When a robot's elbow reaches either end of its travel, this piece runs into a 35 mm wide polyurethane buffer on the lower arm. It sits in an aluminium boss with a 30 mm bore, 50 mm deep, and an M5 set screw enters that bore from the side 30.5 mm below the boss's face; the buffer's middle is 20 mm above the face. At the drive's peak the push is 22.4 kN sideways, and in a worse crash this piece must bend before the boss does and be changed on site. The booth is wet, and 600 are needed a year.

The push bends the pin at the boss's face: 22.4 kN x 20 mm = 448 N m. A 22 mm pin has 1,045 mm³ there and sees 430 MPa. In 42CrMo4 tempered to 30 HRC that leaves a margin below yield. An 18 mm pin would reach 780 MPa, about yield.

The free end meets the shank just where the bending is greatest. In a sharp corner the stress there would be more than twice the 430 MPa, so the pin could crack and snap instead of bending. That corner therefore has a 2 mm radius, which holds the stress to about 1.7 x 430 = 730 MPa, still below yield. The 4 mm shoulder has room for it, and it ends below the buffer, which begins 2.5 mm above the face.

The shank is 30 mm and fills the bore's 50 mm depth, which spreads the load in the aluminium. So the thinner free end is what bends in a crash. The free end is 38 mm long and covers the buffer's full width.

The shank is 0.04 mm under the bore, so it slides out by hand. A groove 7 mm wide and 1 mm deep takes the set screw and allows it a millimetre each way. The pin is turned from tempered bar and blackened. Blackening alone does not keep rust off in a wet booth, and rust would lock the shank in its bore. So the pin goes in with a thin coat of waterproof grease all over. At each service it is drawn out and greased afresh, so that it still slides out when it has to be changed.

The part in CadQuery (millimetres):

```python
"""Stop pin."""

import cadquery as cq

STOP_PIN_BORE = 30  # the shank goes in with waterproof grease, so that rust can't lock it
SHANK_D, SHANK_LENGTH = STOP_PIN_BORE - 0.04, 50
FREE_END_D, FREE_END_LENGTH = 22, 38
LEAD = 1
GROOVE_D, GROOVE_START, GROOVE_WIDTH = 28, -34, 7  # round the shank; it takes the set screw
STOP_PIN_FILLET = 2  # where the free end meets the shank; the buffer begins 2.5 above the shoulder

shank = (
    cq.Workplane("XY")
    .circle(SHANK_D / 2)
    .extrude(-SHANK_LENGTH)
    .edges("%CIRCLE")
    .chamfer(LEAD)
)
free_end = (
    cq.Workplane("XY")
    .circle(FREE_END_D / 2)
    .extrude(FREE_END_LENGTH)
    .faces(">Z")
    .edges()
    .chamfer(LEAD)
)
groove = (
    cq.Workplane("XY", origin=(0, 0, GROOVE_START))
    .circle(GROOVE_D)
    .circle(GROOVE_D / 2)
    .extrude(GROOVE_WIDTH)
)

# Of the two circles on the shoulder, the smaller is the root of the free end
reach = FREE_END_D / 2 + 0.5
root = cq.selectors.BoxSelector((-reach, -reach, -0.1), (reach, reach, 0.1), boundingbox=True)

result = shank.union(free_end).cut(groove).edges(root).fillet(STOP_PIN_FILLET)
```
